A stalk that turns with a robot's tool flange carries the end of the gun's conduit. This part ties the stalk to the flange.

Datum: the flange's axis and its tool face.
- Flange: 176 diameter, from the tool face to 23 behind it. Its rim may not be drilled, and tools cover the whole face.
- Stalk: steel rod of 28 diameter, pointing outward. Its end lies 114 from the axis, its centre line 10.5 behind the face. It is joined for good.
- The conduit pulls with up to 320 N parallel to the flange's axis, at a point 296 out along the rod's line and 169 to the side.
- Fitters set the stalk to any angle round the flange with the tool in place.
- Spatter; 1,200 a year.

With no holes allowed in the rim and every angle wanted, the part has to clamp. I make it a slit ring, 176 bore and 206 outside, closed by one M5 screw through two ears. It is 15 mm thick and sits from 3 to 18 mm behind the tool face, so it clears the tool. The rod stands 14 − 10.5 = 3.5 mm proud of the face, so it clears only tools that stay within 114 of the axis at that level.

The rod is thicker than the plate, so it lies in a fork: a slot 28.2 wide and 32 long, with a prong of about 14 mm on each side. Both prongs give a long weld, where a butt joint would load one short seam.

At the fork's floor the rod ends, so the two prongs alone, together 27.8 × 15, carry the pull's 320 × (296 − 114) = 58 N m: 56 MPa. The twist, 320 × 169 = 54 N m, bends one prong up and the other down. With 42 between their middles that is 1.3 kN on each, at mid-weld 16 from the floor, and about 39 MPa more. The sum, 95 MPa, is well under the 235 at which S235 yields, so a single pull does no harm.

But the pull comes and goes as the robot moves, and at the end of such a weld steel bears a swing of only about 50 MPa for two million cycles. At full swings of 95 that falls to 2 × (50 / 95)³ = 0.3 million, so the fork as drawn is too weak for long service. Its prongs must be 28 wide instead of 14 (FORK_HALF 42). The pull then gives 28 MPa and the twist, with 56 between the prongs' middles, about 15: 43 in all, good for some three million full pulls.

The outline, fork and slit are laser cut from S235 plate in one pass. Only the screw's hole is drilled and tapped. Powder coating follows the welding, with the bore and the thread masked. How firmly the ring grips is to be tested.

CAD program (build123d, mm):

```python
"""Flange ring. z = 0 is its back, 18 behind the tool face; z points toward the tool, and x outward along the rod."""

import math
from collections import namedtuple
from functools import cache
from build123d import *

CLEAR = {3: 3.4, 4: 4.5, 5: 5.5, 6: 6.6, 8: 9, 10: 11, 12: 13.5, 16: 17.5}


def polar(radius, angle, centre=(0, 0)):
    return centre[0] + radius * math.cos(math.radians(angle)), centre[1] + radius * math.sin(math.radians(angle))


def point(axis, uv, level):
    """A place across an axis (X: y, z; Y: x, z; Z: x, y), at a level along it."""
    u, v = uv[:2]
    return Vector(*{"X": (level, u, v), "Y": (u, level, v), "Z": (u, v, level)}[axis])


def facing(side, level, at=(0, 0), turn=0.0):
    """The place whose z points to a side such as "-Y"."""
    axis = side[1]
    plane = Plane(point(axis, at, level), x_dir=point(axis, (1, 0), 0), z_dir=point(axis, (0, 0), 1 if side[0] == "+" else -1))
    return Location(plane) * Rot(0, 0, turn)


def contour(corners, place, blended=False):
    """A closed wire through corners (u, v) or (u, v, fillet radius); blended corners are parabolas."""
    spots, runs, edges = [place(c) for c in corners], [], []
    for k, (corner, here) in enumerate(zip(corners, spots)):
        if len(corner) < 3 or not corner[2]:
            runs.append((here,))
            continue
        back, ahead = (spots[k - 1] - here).normalized(), (spots[(k + 1) % len(spots)] - here).normalized()
        half, radius = math.acos(back.dot(ahead)) / 2, corner[2]
        leg = radius / math.tan(half)
        runs.append((here + back * leg, here + (back + ahead).normalized() * (radius / math.sin(half) - radius), here + ahead * leg))
    for here, run, following in zip(spots, runs, runs[1:] + runs[:1]):
        if len(run) == 3:
            edges.append(Edge.make_bezier(run[0], here, run[2]) if blended else Edge.make_three_point_arc(*run))
        if (run[-1] - following[0]).length > 1e-6:
            edges.append(Edge.make_line(run[-1], following[0]))
    return Wire(edges)


def rectangle(u0, u1, v0, v1, radius=0):
    return [(u0, v0, radius), (u1, v0, radius), (u1, v1, radius), (u0, v1, radius)]


def pad(corners, a, b, axis="Z", mode=Mode.ADD):
    """Extrudes a sketch from level a to level b."""
    extrude(Face(contour(corners, lambda c: point(axis, c, a))), amount=abs(b - a), dir=point(axis, (0, 0), b - a).normalized(), mode=mode)


def boss(d, a, b, axis="Z", at=((0, 0),), mode=Mode.ADD):
    """Cylinders from level a to level b."""
    add([Solid.make_cylinder(d / 2, abs(b - a), Plane(facing("+" + axis, min(a, b), p))) for p in at], mode=mode)


def bore(d, a, b, axis="Z", at=((0, 0),)):
    boss(d, a, b, axis, at, Mode.SUBTRACT)


TOOL_FLANGE_D = 176
RING_SHEET = 15
CLAMP_EAR = 12.5
STALK_D = 28
STALK_ROOT = 114
FORK_HALF, FORK_DEPTH = 28, 32  # half the fork's width, and the length of its slot; the rod is welded along both prongs
SlitRing = namedtuple("SlitRing", "bore outside slit lug")
FLANGE_RING = SlitRing(TOOL_FLANGE_D, 206, -92, (STALK_ROOT, 0))


def clamp_screw(ring_size):
    """Where the screw across the slit bears."""
    return Rot(0, 0, ring_size.slit) * facing("+Y", CLAMP_EAR, (ring_size.outside / 2 + 5, RING_SHEET / 2))


def slit_ring(size):
    r, (u, v) = size.outside / 2, size.lug
    turn = lambda corners: [(*polar(x, size.slit, polar(y, size.slit + 90)), fillet_r) for x, y, fillet_r in corners]
    with BuildPart() as clamp:
        boss(size.outside, 0, RING_SHEET)
        pad(rectangle(0, u + FORK_DEPTH, v - FORK_HALF, v + FORK_HALF, 8), 0, RING_SHEET)
        pad(rectangle(u, u + FORK_DEPTH, v - STALK_D / 2 - 0.1, v + STALK_D / 2 + 0.1), 0, RING_SHEET, mode=Mode.SUBTRACT)
        pad(turn(rectangle(r - 8, r + 12, -CLAMP_EAR, CLAMP_EAR, 2)), 0, RING_SHEET)
        bore(size.bore, 0, RING_SHEET)
        pad(turn(rectangle(0, r + 20, -1.5, 1.5)), 0, RING_SHEET, mode=Mode.SUBTRACT)
        for d, depth in ((CLEAR[5], CLAMP_EAR), (5, 2 * CLAMP_EAR)):
            add(Solid.make_cylinder(d / 2, depth, Plane(clamp_screw(size) * Pos(0, 0, -depth))), mode=Mode.SUBTRACT)
    return clamp.part


@cache
def make_flange_ring():
    return slit_ring(FLANGE_RING)


result = make_flange_ring()
```
